Twelve of these coils, 24,000 a year, drive an eight-pole servo motor that must hold 60 N m at a phase current of 33 A, with four coils in parallel in each phase. A pole gives 4.3 mWb, and the winding factor is 0.83. The tooth is 14 mm wide and 203.2 mm long, lined with 0.25 mm film; insulators leave room from 49.4 to 73.65 mm from the motor's axis and carry the end turns on an arch of 7 mm radius, centred 2.5 mm beyond each end of the stack. A 4 mm winding needle must still pass between neighbouring coils, 30 degrees apart. Both ends rise 25 mm beyond the rear of the stack, at 72.55 mm out and 8 mm to one side, and 58.8 mm out and 12.8 mm to the other.

Torque fixes the turns: 1.5 x 4 x 0.83 x 0.0043 x 1.41 x 33 gives 1.0 N m a turn, so 60 turns are wound. Enamelled copper of 1.3 mm carries a quarter of the phase current, 8.25 A, at 6.2 A/mm². It is wound straight onto the tooth.

The first layer starts at the outside, 8 mm from the tooth's centre line. Four more layers follow at a pitch of 1.2 mm, each lying in the grooves of the one below, so they take less depth than wires stacked square. Turns are 1.45 mm apart, for 1.38 mm over the enamel.

The last three layers stop short of the narrow inner end of the slot. This keeps 4.3 mm free between two coils for the needle. The last layer ends at 58.8 mm, where the finish rises straight to its terminal.

The part in build123d (millimetres):

```python
"""Coil. The motor's axis is z; z = 0 is the front face of the stack, and +z points to the rear."""

import math
from build123d import *

SHEET = 0.5
SHEET_PITCH = 0.508
SHEETS = 400
STACK_LONG = (SHEETS - 1) * SHEET_PITCH + SHEET
WIRE = 1.3
ENAMEL = 0.04  # IEC 60317, grade 2
WIRE_PITCH = 1.45
LAYER_PITCH = 1.2  # each layer lies in the grooves of the one below
LAYER_RISE = (0.7, 0.2)  # front, rear: the layers cross at the heads, and change at the front
FIRST_ROW = 50.8
TURNING_ROWS = (15, 0, 13.5, 3, 13.5, 5.5)  # the start, and where each layer ends; 4.3 mm stay free between two coils for a 4 mm needle
FIRST_LAYER = 8
COIL_OVERHANG = 2.25
INSULATOR_HIGH = 18
TAIL_LONG = 7  # beyond the insulator; ends 0.5 above the last of the copper rings that join the coils, for the solder's fillet
COIL_END = STACK_LONG + INSULATOR_HIGH + TAIL_LONG


def coil_legs():
    """Where each straight of the winding lies beside the tooth on +x, in the order wound: five layers, 60 turns."""
    legs = []
    for layer, (first, last) in enumerate(zip(TURNING_ROWS, TURNING_ROWS[1:])):
        for k in range(round(2 * abs(last - first)) + 1):
            row = first + math.copysign(k / 2, last - first)
            legs.append((FIRST_ROW + row * WIRE_PITCH, (FIRST_LAYER + layer * LAYER_PITCH) * (-1) ** len(legs)))
    return legs


def coil_heads():
    """The z at which each half turn leaves its straights, at the front and at the rear in turn."""
    layers = [(abs(y) - FIRST_LAYER) / LAYER_PITCH for _, y in coil_legs()]
    beyond = [COIL_OVERHANG + LAYER_RISE[k % 2] * (a + b) / 2 for k, (a, b) in enumerate(zip(layers, layers[1:]))]
    return [STACK_LONG + z if k % 2 else -z for k, z in enumerate(beyond)]


legs = coil_legs()
with BuildPart() as coil:
    with BuildLine() as path:
        z = COIL_END
        for leg, following, head in zip(legs, legs[1:], coil_heads()):
            Line((*leg, z), (*leg, head))
            TangentArc((*leg, head), (*following, head), tangent=(0, 0, head - z))
            z = head
        Line((*legs[-1], z), (*legs[-1], COIL_END))
    with BuildSketch(Plane((*legs[0], COIL_END))):
        Circle(WIRE / 2 + ENAMEL)
    sweep(path=path.wire())

result = coil.part
```
